A toy tarantula runs on hidden wheels while its legs rock. This is the left front leg; 100,000 a year.

Datum: body's swivel axis; x outward along the leg's bearing, y rearward, z up from the floor, mm.

- Pivot: crosswise seat at x 27, z 19.2, ø3.6 and 9.9 long, open above until the body closes. Ribs beside the leg stand 6.5 apart.
- It leaves the body through a notch from z 15 to 24, ending near x 31.
- Drive: a cam ring overhead at x 12.5. Its edge is at z 27.0 with the leg lowest, and comes 1.9 lower five times a second. Only the leg's weight returns it.
- Foot at least 8 above the floor; everything within 150 of the axis.
- A fingertip presses 10 N down or sideways near the foot, up to 95 from the pivot.
- Spidery, dark and hairy; light.

Pressing the foot makes 10 x 94.5 = 945 N mm at the pivot, so the root decides the strength and the rest can be light. One ABS moulding holds leg, pin and tail; it is tough and takes a matt coat.

The cross pin is 3.4 mm thick and 9.6 mm long. The neck is 6 mm thick and a little squarer than round, and sees about 35 MPa in bending. Inside the pivot a tail cranks up 6 mm to a smooth 1.7 mm radius ball under the cam. It carries 945 / 14.5 = 65 N and reaches about 40 MPa, close to yield, so the load may only be brief.

Outside, the leg climbs to a knee, falls and ends in a swollen foot, about 11 mm clear of the floor. It is a channel, open below where nobody looks. Its wall is 3 mm at the neck and thins to 1.6 mm over 20 mm, so the load spreads into the thigh. The mould parts along the leg's widest line.

CAD program (CadQuery, mm):

```python
"""Left first leg."""

import math
import cadquery as cq

LIMB_WALL = 1.6
THIGH_WALL, THIGH_TAPER = 3, 20  # a leg's wall is thicker where the neck joins it, and thins out over this length
# at rest: way out from the body's swivel axis, way to the rear, height, half thickness
LIMB = [(37.5, 0, 18, 5.3), (51, -0.5, 31.5, 5.3), (70, -5.5, 46.5, 5.4), (83, -12.5, 44.5, 5.2), (105, -25.5, 35, 5.3), (116.5, -36, 19.5, 4.6), (121.5, -41, 15.5, 5.2), (125.5, -45.5, 15, 3.8)]
PIVOT_R = 27
PIVOT_Z = 19.2
PIVOT_D = 3.4
PIVOT_LONG = 9.6
NECK_R = 3
TIP_R, TIP_Z, TIP_BALL = 12.5, 25.2, 1.7  # the tail's tip, with the leg at rest
TAIL = [(TIP_R, 0, TIP_Z, TIP_BALL), (16, 0, 23.9, 2), (20, 0, 23.1, 2.4), (22.7, 0, 21.6, 2.55), (26.3, 0, PIVOT_Z, NECK_R), (28.3, 0, PIVOT_Z, NECK_R)]  # a crank from the pin to the cam
ROOT_FULLNESS = [(TIP_BALL, 2, 2), (2.5, 3, 3)]  # by half thickness, above and below: a ball at the tip, a little squarer at the neck


def running(steps, start=0):
    """The start, then the running total after each step."""
    totals = [start]
    for step in steps:
        totals.append(totals[-1] + step)
    return totals


def eased(rows, count):
    """count + 1 rows at even steps, on curves that pass through the given rows and never overshoot them."""
    steps = [math.hypot(b[0] - a[0], max(abs(v - u) for u, v in zip(a[1:3], b[1:3]))) for a, b in zip(rows, rows[1:])]
    rates = [[(v - u) / h for u, v in zip(a, b)] for a, b, h in zip(rows, rows[1:], steps)]
    slopes = [rates[0], *([2 * p * q / (p + q) if p * q > 0 else 0 for p, q in zip(a, b)] for a, b in zip(rates, rates[1:])), rates[-1]]
    starts, out = running(steps), []
    for i in range(count + 1):
        s = starts[-1] * i / count
        k = min(sum(start <= s for start in starts), len(steps)) - 1
        t, h = (s - starts[k]) / steps[k], steps[k]
        out.append([(1 + 2 * t) * (1 - t) ** 2 * a + t * (1 - t) ** 2 * h * p + t * t * (3 - 2 * t) * b + t * t * (t - 1) * h * q for a, b, p, q in zip(rows[k], rows[k + 1], slopes[k], slopes[k + 1])])
    return out


def row_at(rows, place):
    """The row whose first size is place; beyond the ends, the end row."""
    k = min(max(sum(row[0] <= place for row in rows), 1), len(rows) - 1)
    t = min(max((place - rows[k - 1][0]) / (rows[k][0] - rows[k - 1][0]), 0), 1)
    return [u + (v - u) * t for u, v in zip(rows[k - 1], rows[k])]


def spaced(rows, step):
    """Of many close rows, those that lie a step apart, and closer where the width changes fast."""
    run = running(math.hypot(b[0] - a[0], 1.5 * (b[1] - a[1]), *(0.6 * (v - u) for u, v in zip(a[2:], b[2:]))) for a, b in zip(rows, rows[1:]))
    count, table = max(round(run[-1] / step), 10), [[s, *row] for s, row in zip(run, rows)]
    return [row_at(table, run[-1] * k / count)[1:] for k in range(count + 1)]


def oval(half, low, mid, high, n_above, n_below, count, lean=0.0):
    """Points (across, up) evenly round a section that is widest at mid. n: 2 an ellipse, 5 nearly square."""
    fine = []
    for k in range(241):
        c, s = math.sin(k * math.pi / 240), -math.cos(k * math.pi / 240)
        n, reach = (n_above, high - mid) if s > 0 else (n_below, mid - low)
        r = (abs(c) ** n + abs(s) ** n) ** (-1 / n)
        fine.append((r * c * (half - min(lean * reach, half / 4) * abs(r * s)), mid + r * s * reach))
    table = [[s, *p] for s, p in zip(running(map(math.dist, fine, fine[1:])), fine)]
    side = [row_at(table, table[-1][0] * k / count)[1:] for k in range(count + 1)]
    return side + [(-u, v) for u, v in side[-2:0:-1]]


def ring(points):
    return cq.Wire.assembleEdges([cq.Edge.makeSpline(points, periodic=True, parameters=list(range(len(points) + 1)))])


def course(nodes):
    """A limb's centre line as close rows: way along it in plan, x, y, z, half thickness."""
    fine = eased(nodes, 500)
    run = running((math.dist(a[:2], b[:2]) for a, b in zip(fine, fine[1:])), nodes[0][0])
    return [[s, *row] for s, row in zip(run, fine)]


def across(line, s):
    """The upright plane across a centre line at s; the line runs on straight past its ends."""

    def spot(s):
        end, near = (line[0], line[1]) if s < line[0][0] else (line[-1], line[-2])
        if line[0][0] <= s <= line[-1][0]:
            return cq.Vector(*row_at(line, s)[1:3], 0)
        return cq.Vector(*end[1:3], 0) + (cq.Vector(*near[1:3], 0) - cq.Vector(*end[1:3], 0)) * ((s - end[0]) / (near[0] - end[0]))

    ahead = (spot(s + 5) - spot(s - 5)).normalized()
    return cq.Plane(origin=spot(s), xDir=(-ahead.y, ahead.x, 0), normal=ahead)


def waist_z(line, s):
    """Height at which the limb is widest, and its mould parts."""
    return sum(row_at(line, s + k / 5)[3] for k in range(-6, 7)) / 13


def limb_rows(line, wall, step):
    """Rows (s, half width, low, high) of the room that a ball sweeps along the line."""
    first, last, rows = line[0][0] - line[0][4] + wall + 0.03, line[-1][0] + line[-1][4] - wall - 0.03, []
    for k in range(401):
        s = first + (last - first) * (1 - math.cos(k * math.pi / 400)) / 2
        cuts = [(z, math.sqrt((r - wall) ** 2 - (s - at) ** 2)) for at, _, _, z, r in line if abs(s - at) < r - wall]
        rows.append((s, max(h for _, h in cuts), min(z - h for z, h in cuts), max(z + h for z, h in cuts)))
    return spaced(rows, step)


def limb_body(line, step=2.2, fullness=((0, 2, 4), (6, 2, 4)), deep=0.82, seam=0):
    """Round above; below it is fuller and less deep, which leaves blunt lips beside the channel."""
    sections = []
    for s, half, low, high in limb_rows(line, 0, step):
        plane, mid = across(line, s), min(max(waist_z(line, s), low + half / 2), high - half / 2)
        points = oval(half, mid - deep * (mid - low), mid, high, *row_at(fullness, half)[1:], 12, 0.02)
        sections.append(ring([plane.toWorldCoords(tuple(p)) for p in points[seam:] + points[:seam]]))
    return cq.Solid.makeLoft(sections)


def limb_channel(line, wall, more_at_root=0):
    """The channel that is open under a limb."""
    sections, outside = [], limb_rows(line, 0, 1)
    tapered = [[s, x, y, z, r - more_at_root * max(1 - (s - line[0][0]) / THIGH_TAPER, 0)] for s, x, y, z, r in line]
    for s, half, _, high in limb_rows(tapered, wall, 2.2):
        plane, mid, foot = across(line, s), min(waist_z(line, s), high - half), row_at(outside, s)[2] - 1.5
        leg = [(half + 0.03 * (mid - foot) * k / 3, mid + (foot - mid) * k / 3) for k in (3, 2, 1)]
        side = leg + [(half * math.cos(a), mid + (high - mid) * math.sin(a)) for a in (k * math.pi / 8 for k in range(4))]
        points = [plane.toWorldCoords(p) for p in side + [(0, high)] + [(-u, v) for u, v in side[::-1]]]
        sections.append(cq.Wire.assembleEdges([cq.Edge.makeSpline(points, parameters=[0, 2, 4, *range(6, 15), 16, 18, 20]), cq.Edge.makeLine(points[-1], points[0])]))
    return cq.Solid.makeLoft(sections)


def root_course():
    """Tail and neck, which runs level and deep into the ball of the thigh."""
    out, _, z, r = LIMB[0]
    return course([*TAIL, (out - r, 0, z + 1, NECK_R), (out - r + 2, 0, z + 1, NECK_R)])


line = course(LIMB)
pivot = cq.Workplane(cq.Plane(origin=(PIVOT_R, 0, PIVOT_Z), xDir=(0, 0, 1), normal=(0, -1, 0))).cylinder(PIVOT_LONG, PIVOT_D / 2)

result = (
    cq.Workplane(obj=limb_body(line))
    .union(cq.Workplane(obj=limb_body(root_course(), 1.1, ROOT_FULLNESS, 1, 2)))
    .union(pivot)
    .cut(cq.Workplane(obj=limb_channel(line, LIMB_WALL, THIGH_WALL - LIMB_WALL)))
)
```
